A paint robot's forearm links elbow and wrist. Datum: wrist roll axis and rear joint face; x forward, y to the back, z up.

- Joint faces 889 mm apart. Each takes six M8 at (y, z) = (−31, ±80), (36, ±76), (70, ±44) and two Ø8 dowels at (52, ±58).
- Three drive shafts with Ø34 hubs at (0, ±75) and (75, 0). The front hubs' clamp screws, near x = 815, are tightened in place.
- Bearing holders enter the front on the same lines: flanges 39 × 43 × 6 mm, then bodies Ø38 to 56 mm deep.
- Gun hoses run along the roll axis, up to 20 mm off it, and are laid in from the front side (−y). At the rear they come down from above, near x = 40.
- Valve plates: plane y = −45, M6 at z = ±72, x = 94, 317, 540, 764, 802.5, 828.5.
- Bending at the rear: up to 2,450 N m, the elbow drive's peak.
- Solvent; light; 300 a year.

The link must hold hoses in the middle and shafts around them. A closed tube would force every hose to be threaded through, so the front side has an open trough of 35 mm radius. The shafts run in the hollow body around it. Such a shape suits a cored sand casting in A356.

The body is 200 mm high with 6 mm walls. At the rear, where a scoop lets hoses in, 67 mm of flat remains at the top. Counting only such flats, I = 2 × 67 × 6 × 97² = 7.6 × 10⁶ mm⁴, and 2,450 N m gives about 32 MPa.

End walls of 22 mm hold the M8 threads, 15 mm deep. Ways of 42 mm clear the hubs by 4 mm all round. Pockets of 42 × 46 mm, 12 mm deep, take the bearing flanges. The back has two handholes of 126 × 42 mm, at x = 169 and 774, each closed by a cover with a gasket on six M5; the front one reaches the front clamps. Bosses behind the valve face keep its threads blind.

The model, in CadQuery:

```python
"""Forearm. Here x starts at the elbow axis, 301 mm behind the rear joint face; y and z are the brief's."""

import math
import cadquery as cq


def sin(degrees):
    return math.sin(math.radians(degrees))


def cos(degrees):
    return math.cos(math.radians(degrees))


def grid(xs, ys):
    return [(x, y) for x in xs for y in ys]


def far(y, x=0, z=0):
    """A plane that looks away from the viewer."""
    return cq.Plane((x, y, z), (1, 0, 0), (0, 1, 0))


PITCH = {3: 0.5, 4: 0.7, 5: 0.8, 6: 1, 8: 1.25, 10: 1.5, 12: 1.75, 16: 2}  # ISO 261 coarse
DRAFT = 1.2
FOREARM = 1400
ELBOW_FRONT = 285
PLATE_T = 16
FORE_START, FORE_END, FORE_NEAR, FORE_HALF, FORE_WALL, FORE_END_WALL = ELBOW_FRONT + PLATE_T, 1190, 45, 100, 6, 22
FORE_CHAMFER = (40, 42)  # where the far side's slopes leave the top and meet the back
TROUGH_R, INLET_X, INLET_DEPTH = 35, (324, 384), 18
GUSSET = (392, 116, 104, 30)  # end, depth at the root and at the end, half width
HANDHOLE_X, HANDHOLE, HANDHOLE_COVER, HANDHOLE_Y, HANDHOLE_RAIL = (470, 1075), (126, 42, 12), (168, 72, 12), 103, 14
HANDHOLE_BOLTS = grid([-74, 0, 74], [-28.5, 28.5])
WRIST_MODULE = 1.5
WRIST_PINION = 18
WRIST_WHEEL = 82
SHAFT_R = WRIST_MODULE * (WRIST_PINION + WRIST_WHEEL) / 2
SHAFT_ANGLES = (0, 180, 270)  # axes 4, 5 and 6: below, above and behind the trough
SHAFTS = [(-SHAFT_R * sin(a), -SHAFT_R * cos(a)) for a in SHAFT_ANGLES]
SHAFT_WAY = 42
FORE_BOLTS = [(y, side * z) for y, z in ((-31, 80), (36, 76), (70, 44)) for side in (-1, 1)]
FORE_DOWELS = grid([52], [-58, 58])
HEAD_SHOULDER = 18
COUPLING_LENGTH = 40
KIT_ROWS = [-72, 72]
VALVE_PLATE_BOLTS, MIXER_PLATE_BOLTS, SPARE_HOLES = grid([395, 618, 841], KIT_ROWS), grid([1103.5, 1129.5], KIT_ROWS), grid([1065], KIT_ROWS)
KIT_BOSS, KIT_BOSS_H, KIT_PAD = 18, 20, (SPARE_HOLES[0][0], MIXER_PLATE_BOLTS[-1][0])  # behind the threads; the three front ones of a row share a pad
REAR_FACE = cq.Plane((FORE_START, 0, 0), (0, 1, 0), (-1, 0, 0))
FRONT_FACE = cq.Plane((FORE_END, 0, 0), (0, 1, 0), (1, 0, 0))
NEAR_FACE = cq.Plane((0, -FORE_NEAR, 0), (1, 0, 0), (0, -1, 0))
# plane, points, kind, diameter, depth and, where given, the drill's depth
FORE_HOLES = [(REAR_FACE, FORE_BOLTS, "tap", 8, 15), (REAR_FACE, FORE_DOWELS, "ream", 8, 10),
              (FRONT_FACE, FORE_BOLTS, "tap", 8, 15), (FRONT_FACE, FORE_DOWELS, "ream", 8, 10),
              (NEAR_FACE, VALVE_PLATE_BOLTS + MIXER_PLATE_BOLTS + SPARE_HOLES, "tap", 6, 12),
              (far(HANDHOLE_Y), [(x + u, v) for x in HANDHOLE_X for u, v in HANDHOLE_BOLTS], "tap", 5, 9, 10.5)]
STUB_AT = 270
CARTRIDGE_POCKET, CARTRIDGE_POCKET_DEPTH = (SHAFT_WAY, 46, 5.5), 12
DRIVE_SHAFT = (STUB_AT, FOREARM - ELBOW_FRONT - HEAD_SHOULDER)
SHAFT_WAYS = ((FORE_START, FOREARM - DRIVE_SHAFT[1] + COUPLING_LENGTH + 4), (FOREARM - STUB_AT - COUPLING_LENGTH - 4, FORE_END))


def panel(size, depth, plane, taper=0):
    """A centred block of width, height and corner radius, raised from a plane or sunk below it."""
    profile = cq.Sketch().rect(size[0], size[1]).vertices().fillet(size[2])
    return cq.Workplane(plane).placeSketch(profile).extrude(depth, taper=taper)


def tap_drill(d):
    return round(d - PITCH[d] + 0.01, 1)


def drilled_depth(kind, d, depth, sink):
    """The full diameter's depth of the drill under a blind thread or a reamed seat."""
    return depth + 1.5 if kind == "ream" else sink or depth + 3 * PITCH[d]


def hole_shape(kind, d, depth, sink=0):
    r = d / 2
    core, end = (tap_drill(d) if kind == "tap" else d - 0.2) / 2, drilled_depth(kind, d, depth, sink)
    side = [(0, 0.2), (r, 0.2), (r, -depth), (core, -depth), (core, -end), (0, -end - core * sin(20) / cos(20))]
    return cq.Workplane("XZ").polyline(side).close().revolve(360, (0, 0, 0), (0, 1, 0)).val()


def drill(body, groups):
    for plane, points, *size in groups:
        shape = hole_shape(*size)
        tools = cq.Workplane(plane).pushPoints(points).eachpoint(lambda at: shape.moved(at), True)
        body = body.cut(tools)
    return body


def forearm_section(x, length, inset=0):
    near, half, (y, z), lean = FORE_NEAR - inset, FORE_HALF - inset, [c - 0.4 * inset for c in FORE_CHAMFER], sin(DRAFT)
    upper = [(half, z), (y, half - y * lean), (0, half), (-near, half - near * lean)]
    return (
        cq.Workplane("YZ", origin=(x, 0, 0))
        .polyline(upper + [(u, -v) for u, v in upper[::-1]])
        .close()
        .extrude(length)
        .edges("|X")
        .filter(lambda e: abs(e.Center().y) > 1)
        .fillet(10 - inset / 2)
    )


def trough(x, grow=0):
    r, flare = TROUGH_R + grow, 2
    u, v = r * sin(flare), r * cos(flare)
    return (
        cq.Workplane("YZ", origin=(x, 0, 0))
        .moveTo(u, -v)
        .threePointArc((r, 0), (u, v))
        .lineTo(u - 60, v + 60 * u / v)
        .lineTo(u - 60, -v - 60 * u / v)
        .close()
        .extrude(FOREARM)
    )


def hose_inlet(grow=0):
    """The scoop by which the hoses come down into the trough."""
    x0, x1 = INLET_X
    sections = []
    for k, depth in ((0, FORE_NEAR + 1), (8, FORE_NEAR - INLET_DEPTH - grow)):
        points = [(x0 - grow + k, -10), (x1 + 50 + grow - k, -10), (x1 + grow - k, 60), (x1 + grow - k, 130), (x0 - grow + k, 130)]
        wire = cq.Wire.makePolygon([cq.Vector(x, -depth, z) for x, z in points], close=True)
        sections.append(wire.fillet2D(14, wire.Vertices()))
    return cq.Workplane(obj=cq.Solid.makeLoft(sections))


def gusset():
    end, root, tip, half = GUSSET
    sections = []
    for x, depth in ((FORE_START, root), (end, tip), (end + 4, 98)):
        points = [(-half, -90), (-half, 1 - depth), (0, -depth), (half, 1 - depth), (half, -90)]
        sections.append(cq.Wire.makePolygon([cq.Vector(x, y, z) for y, z in points], close=True))
    return cq.Workplane(obj=cq.Solid.makeLoft(sections, True))


def forearm_skin():
    skin = (
        forearm_section(FORE_START, FORE_END - FORE_START)
        .union(gusset())
        .cut(trough(FORE_START - 10))
        .cut(hose_inlet())
    )
    for x in HANDHOLE_X:
        size = (HANDHOLE_COVER[0] + 2, HANDHOLE_COVER[1] + 2, 13)
        skin = skin.union(panel(size, HANDHOLE_Y - FORE_HALF + 5, far(FORE_HALF - 5, x), DRAFT))
    return skin


def forearm_room():
    bosses = cq.Workplane(NEAR_FACE).pushPoints(VALVE_PLATE_BOLTS).circle(KIT_BOSS / 2).extrude(-KIT_BOSS_H)
    pads = (
        cq.Workplane(NEAR_FACE)
        .pushPoints([(sum(KIT_PAD) / 2, z) for z in KIT_ROWS])
        .slot2D(KIT_PAD[1] - KIT_PAD[0] + KIT_BOSS, KIT_BOSS)
        .extrude(-KIT_BOSS_H)
    )
    room = (
        forearm_section(FORE_START + FORE_END_WALL, FORE_END - FORE_START - 2 * FORE_END_WALL, FORE_WALL)
        .cut(trough(FORE_START, FORE_WALL))
        .cut(hose_inlet(FORE_WALL))
        .cut(bosses)
        .cut(pads)
    )
    for x, z in grid(HANDHOLE_X, [-HANDHOLE[1], HANDHOLE[1]]):  # rails that keep the handholes' threads blind
        room = room.cut(panel((HANDHOLE_COVER[0], HANDHOLE[1] - 2, 6), -HANDHOLE_RAIL, far(HANDHOLE_Y, x, z)))
    return room


part = forearm_skin().cut(forearm_room())
for x0, x1 in SHAFT_WAYS:
    part = part.cut(cq.Workplane("YZ", origin=(x0, 0, 0)).pushPoints(SHAFTS).circle(SHAFT_WAY / 2).extrude(x1 - x0))
for y, z in SHAFTS:
    floor = cq.Plane((FORE_END - CARTRIDGE_POCKET_DEPTH, y, z), (0, y, z), (1, 0, 0))
    part = part.cut(panel(CARTRIDGE_POCKET, CARTRIDGE_POCKET_DEPTH, floor))
for x in HANDHOLE_X:
    part = part.cut(panel(HANDHOLE, -12, far(HANDHOLE_Y, x)))
part = drill(part, FORE_HOLES)

result = part
```
